A shaker has four thin spring leaves, each held at both ends under two M3 pan-head screws. Design the piece that goes between the screw heads and the leaf. There are eight in a machine, so 24,000 a year.

Datum is the midpoint between the two screws, which are 6.5 mm apart along the leaf. The leaf is 0.4 mm thick and 9 mm high. At some ends it has upright slots, 5.4 by 3.4 mm, which the 5.6 mm screw heads barely span. A ledge runs along one edge of the seat, 4.5 mm from the screw line. The leaf flexes 18 times a second, and its free part must begin exactly 7 mm from the datum.

The screws are 6 mm long and need at least 4 mm of thread. Cleaning fluid may get here.

Over a slot, a bare screw head would press on two slivers of leaf, and the leaf would bend from an undefined line. A flat strip spreads the force and ends in a straight edge that fixes the free length.

It is 14 mm long, so that edge lies 7 mm from the middle. At 8.2 mm high it stays 0.4 mm clear of the ledge while it is square. The holes leave 0.2 mm of play round each screw, so the strip can turn by 3.5 degrees as the screws are tightened. One corner then reaches 4.43 mm from the screw line, still 0.07 mm short of the ledge. On a strip 8.5 mm high it would reach 4.58 mm, 0.08 mm over the ledge, which stands about 0.3 mm above the leaf, and the strip would no longer lie flat.

The same play lets the strip slide 0.2 mm along the leaf, or slant its end edge by those 3.5 degrees, and the free part would then not begin exactly 7 mm from the datum. A lower strip does not cure that, so a jig must hold the strip square, with its edge at 7 mm, while the screws are tightened. The program below draws the strip alone; the jig has still to be designed. A thickness of 1.2 mm bridges the slots and leaves 6 - 1.2 - 0.4 = 4.4 mm of screw for the thread.

24,000 a year justify a blanking die, in stainless 304. The 3.4 mm holes keep 2 mm from the ends, more than one and a half thicknesses, so the punch does not bulge the edge. The strips are tumbled afterwards, because a burr would notch the leaf just where it bends. Both faces are alike, so a strip cannot go on the wrong way round.

The part in build123d (millimetres):

```python
"""Clamp strip. Presses one end of a leaf on its seat"""

from build123d import *

CLAMP_L = 14  # a jig, not drawn here, must hold the end edge 7 from the middle while the screws are tightened
CLAMP_H = 8.2  # clears the seat's ledge even if the strip turns in the play of its holes
CLAMP_T = 1.2
CLAMP_PITCH = 6.5
CLEAR = {3: 3.4, 4: 4.5, 5: 5.5}  # ISO 273 medium
CLAMP_HOLES = [Pos(s * CLAMP_PITCH / 2, 0) for s in (-1, 1)]

with BuildPart() as strip:
    with BuildSketch():
        RectangleRounded(CLAMP_L, CLAMP_H, 1.5)
        with Locations(*CLAMP_HOLES):
            Circle(CLEAR[3] / 2, mode=Mode.SUBTRACT)
    extrude(amount=CLAMP_T)

result = strip.part
```
